The casing is the middle of a servo motor's housing. It holds the stator, carries its heat away and joins two end shields. Datums are the shaft axis and the casing's front face.

- Length 67 mm, clamped between the shields.
- Shield spigots, each with an O-ring, enter 4.5 mm: 82.93 mm diameter in front, 84.93 mm behind.
- Steel stator from 18 to 62 mm, 84.07 to 84.165 mm in diameter, inserted from the rear. Its full-length nose has a 4.9 mm radius centred 37.45 mm from the axis, 15 degrees above horizontal on the right, seen from the front.
- Four M5 screws pass through on a 95 mm circle, the first at 32.5 degrees.
- Outline flush with the shields: 90 mm across, sides crowned to 400 mm radius, corners recessed to 29.6 mm from the centre planes with a 5.75 mm inner radius.
- Torque 3.8 N m; about 74 °C in service.
- 30,000 a year.

The section is constant over the whole length, so I extrude it in 6063-T6, saw it and bore the seats. The profile brings the outline, an 82 mm raw bore and the screw holes with it. There are eight 5.5 mm holes, which keep the profile symmetrical; four take screws.

The finished bores step up from 83 to 84 to 85 mm. Heating the casing to 170 °C opens the bore by about 0.3 mm; the stator then drops in from the rear and stops on the 0.5 mm shoulder in front, and one chucking keeps all three seats true to each other.

With the bore at 84 JS6 the stator is 0.059 to 0.176 mm tight. At 74 °C the aluminium outgrows the steel by about 0.05 mm, so the loosest pair barely grips. A groove of 5 mm radius therefore takes the nose with 0.1 mm of play and stops the stack from turning.

The thinnest metal beside the bores is at the corner recesses: 2.2 mm round the stator and 1.7 mm at the rear seat.

CAD program (CadQuery, mm):

```python
"""Casing.

The shaft axis is Y, the front faces -Y and Z is up; the casing's front face lies at y = 14.5.
"""

import cadquery as cq
from math import cos, radians, sin, sqrt

BODY = 90
CROWN_R = 400  # the four sides are crowned
RECESS_AT, RECESS_R, EDGE_R = 29.6, 5.75, 0.8  # the recessed long corners clear an ISO 4762 M6 head on an ISO 7092 washer
CASING_Y0, CASING_Y1 = 14.5, 81.5
TIE_R, TIE_ANGLE, TIE_HOLE = 47.5, 32.5, 5.5  # M5 body screws
LEAD_IN = 0.5
FRONT_SEAT_D, REAR_SEAT_D = 83, 85
SHEET_T, SHEETS, STACK_Y0 = 0.5, 88, 32.5
STACK = SHEETS * SHEET_T
STACK_Y1 = STACK_Y0 + STACK
STATOR_D = 84
NOSE_H, NOSE_D, NOSE_ANGLE, NOSE_PLAY = 0.35, 9.8, 15, 0.1  # a nose in a groove of the casing clocks the stack, and holds it when hot
NOSE_AT = STATOR_D / 2 + NOSE_H - NOSE_D / 2


def facing_front(y):
    return cq.Workplane("XZ", origin=(0, y, 0))


def polar(r, angle):
    return r * cos(radians(angle)), r * sin(radians(angle))


def on_circle(r, count, start=0):
    return [polar(r, start + 360 * k / count) for k in range(count)]


TIES = on_circle(TIE_R, 4, TIE_ANGLE)


def casing_body():
    length = CASING_Y1 - CASING_Y0
    side = BODY - 2 * RECESS_AT
    mid = BODY / 2
    crown_at = CROWN_R - mid
    corner = (sqrt(2 * CROWN_R**2 - crown_at**2) - crown_at) / 2  # where two crowned sides meet
    recesses = (
        facing_front(CASING_Y1)
        .rarray(BODY, BODY, 2, 2)
        .rect(side, side)
        .extrude(length)
        .edges("|Y")
        .fillet(RECESS_R)
    )
    return (
        facing_front(CASING_Y1)
        .moveTo(corner, -corner)
        .threePointArc((mid, 0), (corner, corner))
        .threePointArc((0, mid), (-corner, corner))
        .threePointArc((-mid, 0), (-corner, -corner))
        .threePointArc((0, -mid), (corner, -corner))
        .close()
        .extrude(length)
        .cut(recesses)
        # the edges between the crowned sides and the recesses
        .edges("|Y")
        .filter(lambda e: max(abs(e.Center().x), abs(e.Center().z)) > RECESS_AT + 2 * RECESS_R)
        .fillet(EDGE_R)
    )


CASING_BORE = [(REAR_SEAT_D / 2 + LEAD_IN, CASING_Y1), (REAR_SEAT_D / 2, CASING_Y1 - 0.9), (REAR_SEAT_D / 2, STACK_Y1), (STATOR_D / 2, STACK_Y1 - 1),
               (STATOR_D / 2, STACK_Y0), (FRONT_SEAT_D / 2, STACK_Y0), (FRONT_SEAT_D / 2, CASING_Y0 + 0.9), (FRONT_SEAT_D / 2 + LEAD_IN, CASING_Y0)]

bore = (
    cq.Workplane("XY")
    .polyline([*CASING_BORE, (0, CASING_Y0), (0, CASING_Y1)])
    .close()
    .revolve(360, (0, 0, 0), (0, 1, 0))
)

tie_holes = (
    facing_front(CASING_Y1)
    .pushPoints([*TIES, *on_circle(TIE_R, 4, -TIE_ANGLE)])
    .circle(TIE_HOLE / 2)
    .extrude(CASING_Y1 - CASING_Y0)
)

nose_groove = (
    facing_front(STACK_Y1)
    .center(*polar(NOSE_AT, NOSE_ANGLE))
    .circle(NOSE_D / 2 + NOSE_PLAY)
    .extrude(STACK)
)

result = casing_body().cut(tie_holes).cut(bore).cut(nose_groove)
```
